- A welded hood is lowered onto a machine's base and bolted down. This part ties the hood's two left posts together at the foot and takes the bolts.
- Datum: the front post's rear face (y = 0), the posts' outer face (x = 0, inward positive) and the base's top.
- The rear post begins at y = 347 mm.
- M10 bolts go down into the base at x = 30, y = 98.5 and 278.5 mm. The two weldments may differ by 4.5 mm at each; the base's own bolt holes give 0.5 mm of that. Washers are 30 mm wide.
- A side skin is screwed on from outside with M4, 66 mm up, at y = 155.5 and 335.5 mm.
- As the hood comes down it passes a motor that reaches out to x = 46.5 mm, between y = -14.5 and 65.5 mm.
- Pull at each bolt: up to 0.8 kN, from someone of 80 kg hanging on the hood's front, 0.94 m ahead of the posts.
- 150 a year.

One face must lie on the base for the bolts and another must stand up for the skin, so the part is an angle: 48 mm wide, 85 mm high and 347 mm long, laser cut from 4 mm S235 and bent once.

The bolt holes are 18 mm. Round an M10 bolt that gives 4 mm each way, and the base's holes supply the last 0.5 mm. Fully shifted, the washer overhangs the flange's edge by 1 mm, which does no harm.

A bolt's pull acts 26 mm from the upright leg, or 30 mm when fully shifted: 800 x 30 = 24 N m. Over 60 mm of the bend that is about 150 MPa, and S235 yields at 235 MPa. The thickness also gives M4 more than five turns, so the skin's screws are tapped straight into the upright.

From the front post to y = 74.5 mm the flange is cut back to 40 mm. At its full 48 mm it would catch the motor's end by 1.5 mm; now it passes with 6.5 mm to spare at the end and 9 mm beside it.

CAD program (build123d, mm):

```python
"""Left sill. Here y = 0 lies 101.5 mm ahead of the front post's rear face."""

from types import SimpleNamespace as Sizes
from build123d import *

RIGHT, LEFT, REAR, FORE, UP, DOWN = (Vector(v) for v in ((1, 0, 0), (-1, 0, 0), (0, 1, 0), (0, -1, 0), (0, 0, 1), (0, 0, -1)))
CUT = Mode.SUBTRACT
SKIN = 1.5
BACK = 488.5
DECK = 642
TUBE = 60
SMALL = 40
DEEP = 100
SILL_Y, SILL_THICK, SILL_HIGH, HOOD_BOLT_Y = (SKIN + DEEP, BACK - SMALL), 4, 85, (200, 380)
SILL_WIDE = 48
SILL_HOLE = 18
SIDE_SCREWS = Sizes(post=[(86, 708), (86, 902)], sill=[(257, 708), (437, 708)], back=[(BACK - 20, 1250)], girder=[(y, 1950) for y in (-730, -150, 440)])


def span(size):
    return (-size / 2, size / 2) if isinstance(size, (int, float)) else tuple(sorted(size))


def pegs(points, way, d, long, mode=Mode.ADD):
    """A cylinder from each point along way."""
    with Locations(*(Plane(p, z_dir=way).location for p in points)):
        Cylinder(d / 2, long, align=(Align.CENTER, Align.CENTER, Align.MIN), mode=mode)


def holes(points, way, d, deep):
    pegs(points, way, d, deep, CUT)


def outline(*corners):
    """A sketch through corners (x, y) or (x, y, radius)."""
    points = [c[:2] for c in corners]
    area = sum(a[0] * b[1] - a[1] * b[0] for a, b in zip(points, points[1:] + points[:1]))
    with BuildSketch() as sketch:
        Polygon(*(points if area > 0 else points[::-1]), align=None)
        for x, y, r in (c for c in corners if len(c) == 3):
            fillet(sketch.vertices().sort_by_distance((x, y, 0))[0], r)
    return sketch.sketch


def oblong(x, y, r):
    (x0, x1), (y0, y1) = span(x), span(y)
    return outline((x0, y0, r), (x1, y0, r), (x1, y1, r), (x0, y1, r))


def prism(sketch, axis, limits, mode=Mode.ADD):
    """Extrudes a sketch between two limits: one in (y, z) along "x", in (x, z) along "y", in (x, y) along "z"."""
    low, high = span(limits)
    plane = {"x": Plane.YZ.offset(low), "y": Plane.XZ.offset(-high), "z": Plane.XY.offset(low)}[axis]
    extrude(plane * sketch, high - low, dir=plane.z_dir, mode=mode)


def bent(points, t, r=None):
    """The section of a bent sheet: one skin runs through the points, and the metal lies to its left."""
    r, path = r or t, [Vector(p) for p in points]
    ways = [(b - a).normalized() for a, b in zip(path, path[1:])]
    near, far = [], []
    for p, a, b in zip(path, ways[:1] + ways, ways + ways[-1:]):
        q, turn = p + UP.cross(a + b) * (t / (1 + a.dot(b))), a.cross(b).Z
        radii = [(), ()] if abs(turn) < 1e-6 else [(r + t,), (r,)][:: 1 if turn > 0 else -1]
        near.append((p.X, p.Y, *radii[0]))
        far.append((q.X, q.Y, *radii[1]))
    return outline(*near, *far[::-1])


def make_right_sill():
    with BuildPart() as part:
        prism(bent([(-SILL_WIDE, 0), (0, 0), (0, SILL_HIGH)], SILL_THICK), "y", SILL_Y)
        prism(oblong((-2 * SILL_WIDE, -SMALL), (0, HOOD_BOLT_Y[0] - 24), 4), "z", (0, SILL_THICK), CUT)  # passes the X motor as the hood comes down
        holes([(-TUBE / 2, y) for y in HOOD_BOLT_Y], UP, SILL_HOLE, SILL_THICK)
        holes([(0, y, z - DECK) for y, z in SIDE_SCREWS.sill], LEFT, 4, SILL_THICK)
    return part.part


result = mirror(make_right_sill(), Plane.YZ)
```
